- Holds at least 35 mL of DOT 4 fluid above a clutch cylinder, with the level visible from outside.
- Datum: its underside, on a flat iron boss 25 mm across.
- Fixing: a hollow bolt through the floor, shoulder 18 mm. The bolt's 26 mm flange stays 4.9 mm above the datum, and a 24 mm rubber washer squeezed to 2.4 mm lies beneath it. Its head is 22 mm across flats and 6.5 mm high with the flange.
- An O-ring, 18 x 1.5 mm, seals against the underside.
- Cap: rubber, seating on a rim 39.4 to 43 mm across. Its lip is 42.1 mm inside and starts 2.7 mm below the rim's top; above the lip there is room for a catch up to 48 mm across.
- The rim may stand up to 66 mm above the datum.
- -40 to 120 °C; no pressure.
- 20,000 a year.

Natural polypropylene is translucent, withstands glycol fluid and moulds cheaply, so the wall itself shows the level. It creeps under load at 120 °C, but here only a rubber washer holds it down.

The bolt's flange and the squeezed washer leave room for a 2.5 mm floor. The hole is 18.2 mm, just clear of the shoulder. The underside has a flat as wide as the boss, then a large curve up to the wall.

The wall is 1.8 mm thick. The tank widens from 40 to 41 mm, then steps to 43 mm at the rim, which helps it out of the mould. Up to that step it holds about 45 mL, less some 5 mL for the bolt and the rounded corner: 40 mL. The space above is for expansion.

The rim stands at 58 mm. A 44.2 mm bead with a sloped underside catches the cap; it ends 2 mm down, 0.7 mm above the cap's lip.

The part in CadQuery (millimetres):

```python
"""Reservoir."""

from math import sqrt
import cadquery as cq

INLET_D = 25
EDGE = 0.5
TANK_H, TANK_WALL, TANK_FLOOR, TANK_HOLE, TANK_INNER_R = 58, 1.8, 2.5, 18.2, 6.2
TANK_FOOT_D, TANK_D, TANK_R, RIM_D, RIM_AT, RIM_DRAFT = 40, 41, 9.5, 43, 44.5, 0.15
BEAD_D, BEAD_H, BEAD_RAMP = 44.2, 1.2, 0.8


def section(*corners):
    """A closed outline of corners (u, v) or (u, v, radius)."""
    points = [c[:2] for c in corners]
    outline = cq.Sketch().polygon(points + points[:1])
    for u, v, radius in (c for c in corners if len(c) == 3):
        outline = outline.reset().vertices(cq.NearestToPointSelector((u, v, 0))).fillet(radius)
    return outline.reset()


w, bead = TANK_WALL, TANK_H - BEAD_H
sunk = TANK_R - sqrt(TANK_R**2 - (INLET_D / 2 - TANK_FOOT_D / 2 + TANK_R) ** 2)
profile = section(
    (TANK_HOLE / 2, -sunk),
    (TANK_FOOT_D / 2, -sunk, TANK_R),
    (TANK_D / 2, RIM_AT - 0.3, 0.8),
    (RIM_D / 2 - RIM_DRAFT, RIM_AT + 0.5, 0.8),
    (RIM_D / 2, bead - BEAD_RAMP),
    (BEAD_D / 2, bead),
    (BEAD_D / 2, TANK_H, EDGE),
    (RIM_D / 2 - w, TANK_H),
    (RIM_D / 2 - w - RIM_DRAFT, RIM_AT + 1.4, 1),
    (TANK_D / 2 - w, RIM_AT + 0.2, 1),
    (TANK_FOOT_D / 2 - w, TANK_FLOOR, TANK_INNER_R),
    (TANK_HOLE / 2, TANK_FLOOR),
)
tank = cq.Workplane("XZ").placeSketch(profile).revolve(360, (0, 0, 0), (0, 1, 0))
tank = tank.cut(cq.Workplane("XY").circle(TANK_D).extrude(-TANK_FLOOR))  # a flat as wide as the boss

result = tank
```
